- Seals a small service lid on the underside of a robot's upper arm.
- The lid is a flat 2 mm plate, 46 × 112 mm with R5 corners. It covers a 22 × 64 mm opening with R8 corners, on the same centre. Both joint faces are flat.
- M4 screws at (±17, 0) and (±17, ±42) mm from that centre. On each sits a steel spacer, 6.5 mm across and 1 mm thick, which the gasket has to hold while the lid is fitted overhead.
- The arm swings at up to 380°/s, in chips and washdown. IP67.
- 4,000 pieces a year.

A 2 mm lid bends easily, so I want low pressure over a wide area instead of a hard narrow ring. The gasket is a full sheet of closed-cell foam the size of the lid, with one window that matches the opening. That leaves a band 12 mm wide along the sides and 24 mm at the ends.

The foam is 1.5 mm thick, and the spacers stop it at 1 mm, so the screws can't crush it or dish the lid.

The six holes are 6.2 mm, 0.3 mm under the spacers' size, and hold them by friction when the part is offered up from below. At the middle screws the hole lies halfway across the band, with 2.9 mm of foam on each side. One stroke of a steel-rule die cuts outline, window and holes.

The part in FreeCAD (millimetres):

```python
"""Lid gasket."""

import FreeCAD as App
import Part
from FreeCAD import Vector

GASKET, GASKET_GAP = 1.5, 1  # closed-cell foam under the flat plates: as cut, and as squeezed
SPACER = (4.3, 6.5, GASKET_GAP)  # one sits in the gasket at each of a plate's screws, and sets the squeeze
SPACER_HOLE = SPACER[1] - 0.3  # the foam keeps its spacers captive
LID_LENGTH = 112
LID_WIDTH = 46
LID_SCREWS = [(u, v) for u in (-17, 17) for v in (-42, 0, 42)]


def rounded(length, width, radius, height):
    """A rounded rectangle raised from z = 0."""
    box = Part.makeBox(length, width, height, Vector(-length / 2, -width / 2, 0))
    return box.makeFillet(radius, [e for e in box.Edges if e.BoundBox.ZLength > height / 2])


window = rounded(LID_WIDTH - 24, 64, 8, GASKET)
plate = rounded(LID_WIDTH, LID_LENGTH, 5, GASKET)
holes = [Part.makeCylinder(SPACER_HOLE / 2, GASKET, Vector(u, v, 0)) for u, v in LID_SCREWS]

result = plate.cut([window] + holes)
Part.show(result)
```
